Please design the fixed axle for the middle gear of a small actuator gearbox. Take the housing's boss face as zero. Into the housing runs a blind hole, reamed Ø3.00 and 5.2 mm deep. The cover's boss face lies 12.5 mm away on the other side, with a Ø3.00 blind hole reamed 2.5 mm deep. Both parts are die-cast aluminium.

The gear between them is oil-filled sintered steel, 11.7 mm long with a Ø3.00 bore, and turns on the axle at 475 rpm. A shim with a 3.05 mm bore lies at each end of it. The teeth load the axle sideways with 270 N in normal running and 405 N at the motor's current limit, in the worse direction of travel.

The axle must stay fixed in the housing, and the cover must slip on and off by hand. It runs in grease. We need 20,000 a year.

One end must grip and the rest must let a gear turn and a cover slide on, all in Ø3.00 holes. So the pin has two diameters. The seat is Ø3.02 and 5 mm long, a 0.02 mm press in the housing. The journal is Ø2.97, which leaves 0.03 mm for gear and cover.

The journal is 14.8 mm long: it crosses the 12.5 mm gap and enters the cover by 2.3 mm, 0.2 mm short of the reamed depth, so the cover always closes.

Even with all 405 N at mid-span, bending is 405 x 12.5 / 4 / 2.57 mm³ = 490 MPa. That, and the gear's rubbing, call for 16MnCr5, case-hardened and ground. A plain stepped pin is headed from wire with almost no waste. Chamfers of 0.3 mm at both ends start it in the holes.

The part in CadQuery (millimetres):

```python
"""Second axle."""

import cadquery as cq

STAGE_2 = (0.6, 12, 36, 4.5)
AXLE_SEAT_D = 3.02
AXLE_JOURNAL_D = 2.97
AXLE_SEAT_2 = 5
AXLE_END = 2.3
SHIM, END_PLAY = 0.2, 0.2  # on each side of a gear
PINION_3_L = 7.2
GEAR_2_L = STAGE_2[3] + PINION_3_L


def axle_journal(gear_length):
    return gear_length + 2 * (SHIM + END_PLAY) + AXLE_END


gear_length = GEAR_2_L
seat = AXLE_SEAT_2

journal = cq.Workplane("XY").circle(AXLE_JOURNAL_D / 2).extrude(-axle_journal(gear_length))

result = (
    cq.Workplane("XY")
    .circle(AXLE_SEAT_D / 2)
    .extrude(seat)
    .union(journal)
    .faces("<Z or >Z")
    .edges()
    .chamfer(0.3)
)
```
